In a mobile robot, a cabinet is screwed down onto its base through a frame of hollow steel tube. The tube is 90 mm high and 40 mm wide with 2 mm walls, and lies between two flat aluminium plates. This part keeps the screws from crushing it.

- An M8 screw passes upright through plate, tube and plate at each of twelve places.
- Each screw is tightened to 12 kN and must stay tight while robot arms shake the cabinet.
- The tube's top and bottom may be bored up to 20 mm at each screw.
- The part is dropped in from above before the cabinet goes on.
- Dry indoor air.
- Yearly need: 240.

Tightened across the bare tube, the screw would bow its 2 mm walls inward and lose its tension. A steel sleeve round the screw, as long as the tube is high, takes the force from plate to plate instead.

It is a 90 mm length sawn from 14 × 10 mm tube. The 10 mm bore leaves 1 mm all round the M8 screw, enough for holes that don't quite line up. The section is 75 mm², so 12 kN presses it with 159 MPa, below the 235 MPa at which S235 yields. At this length and width it won't buckle.

The ends need only be square and to length. Zinc plating keeps rust off, and nothing else is machined.

CAD program (CadQuery, mm):

```python
"""Band sleeve. Carries a bolt's clamping force through the hollow tube."""

import cadquery as cq

BAND_HIGH = 90
BAND_SLEEVE = (14, 10)


def sleeve(outer, inner, z0, z1):
    return (
        cq.Workplane("XY", origin=(0, 0, z0))
        .circle(outer / 2)
        .circle(inner / 2)
        .extrude(z1 - z0)
    )


result = sleeve(*BAND_SLEEVE, 0, BAND_HIGH)
```
